Two iron poles of a magnetic brake must be held apart and concentric, with six magnets between them. The inner pole is a 32 mm tube on a 48 mm flange; the outer pole, also 48 mm across, has a 33.7 mm hole 4.2 mm deep, and the gap between tube and hole must stay even and free of iron. The magnets are ring segments of 52 degrees, 34.2 to 46 mm across and 2 mm thick, chamfered by 1 mm at their four corners to clear the radii of a milled nest, brittle, and they may not carry the clamping force. Three M2.5 screws draw the poles together on a 39 mm circle, at 30, 150 and 270 degrees. The pole faces must end level within 0.04 mm, to which this part may add half. It is made 12,000 times a year.

The part must not carry flux, so it is aluminium, 6061-T6. It is turned from tube, with the bore, collar and web cut in one chucking to keep them true to each other.

The web is 2.05 mm thick, 0.05 more than the magnets, so the screws press the poles on the web and not on the magnets. It is held to 0.02 because it sets the pole faces level. A collar 4 mm long fills the gap between the poles: with a 32.06 mm bore and 33.64 mm outside it has 0.03 mm of play on either side, and centres one pole on the other.

Three milled nests of 106 degrees take two magnets each, with 0.1 mm of room inside and outside. The three bridges left between them are about 4.8 mm wide at the screws' circle, enough for the 2.9 mm holes.

CAD program (FreeCAD, mm):

```python
"""Pole spacer. Not magnetic: its collar fills the bypass gap and centres the outer pole, and its web keeps the screws' force off the magnets."""

import math
import FreeCAD as App
import Part
from FreeCAD import Vector

M25_FREE = 2.9
POLE_D = 48
INNER_POLE_D = 32
BYPASS_GAP = 0.85
POLE_SCREW_CIRCLE = 39
SPACER_T, SPACER_COLLAR, SPACER_PLAY, SPACER_EDGE = 2.05, 4, 0.06, 0.3
SEGMENT_ID = 34.2
SEGMENT_OD = 46
NEST_ANGLE, NEST_R, NEST_PLAY = 106, 1.5, 0.1  # each nest of the spacer takes two magnet segments


def polar(r, angle):
    return Vector(r * math.cos(math.radians(angle)), r * math.sin(math.radians(angle)), 0)


def circle_of(diameter, count, start):
    return [polar(diameter / 2, start + 360 * k / count) for k in range(count)]


def half_section(corners):
    """A figure of (radius, z), to be revolved about z."""
    points = [Vector(r, 0, z) for r, z in corners]
    return Part.Face(Part.makePolygon(points + points[:1]))


POLE_SCREWS, NEST_TURNS = circle_of(POLE_SCREW_CIRCLE, 3, 30), (0, 120, 240)
OUTER_POLE_HOLE = INNER_POLE_D + 2 * BYPASS_GAP
NEST_INNER_R, NEST_OUTER_R = SEGMENT_ID / 2 - NEST_PLAY, SEGMENT_OD / 2 + NEST_PLAY


def sector(inner, outer, angle):
    """A part of a ring, about +y."""
    left, right = 90 + angle / 2, 90 - angle / 2
    return Part.Face(Part.Wire([
        Part.Arc(polar(inner, left), Vector(0, inner, 0), polar(inner, right)).toShape(),
        Part.LineSegment(polar(inner, right), polar(outer, right)).toShape(),
        Part.Arc(polar(outer, right), Vector(0, outer, 0), polar(outer, left)).toShape(),
        Part.LineSegment(polar(outer, left), polar(inner, left)).toShape(),
    ]))


SPACER_BORE_R, SPACER_COLLAR_R, SPACER_LENGTH = (INNER_POLE_D + SPACER_PLAY) / 2, (OUTER_POLE_HOLE - SPACER_PLAY) / 2, SPACER_T + SPACER_COLLAR
SPACER_OUTSIDE = [(SPACER_COLLAR_R - SPACER_EDGE, SPACER_LENGTH), (SPACER_COLLAR_R, SPACER_LENGTH - SPACER_EDGE),
                  (SPACER_COLLAR_R, SPACER_T), (POLE_D / 2, SPACER_T), (POLE_D / 2, 0)]

nest = sector(NEST_INNER_R, NEST_OUTER_R, NEST_ANGLE).extrude(Vector(0, 0, SPACER_T))
nest = nest.makeFillet(NEST_R, [e for e in nest.Edges if e.BoundBox.ZLength > SPACER_T / 2])

spacer = half_section([(SPACER_BORE_R + SPACER_EDGE, 0), (SPACER_BORE_R, SPACER_EDGE), (SPACER_BORE_R, SPACER_LENGTH), *SPACER_OUTSIDE])
spacer = spacer.revolve(Vector(0, 0, 0), Vector(0, 0, 1), 360)
for turn in NEST_TURNS:
    spacer = spacer.cut(nest.rotated(Vector(0, 0, 0), Vector(0, 0, 1), turn))
for screw in POLE_SCREWS:
    spacer = spacer.cut(Part.makeCylinder(M25_FREE / 2, SPACER_T, screw))

result = spacer
Part.show(result)
```
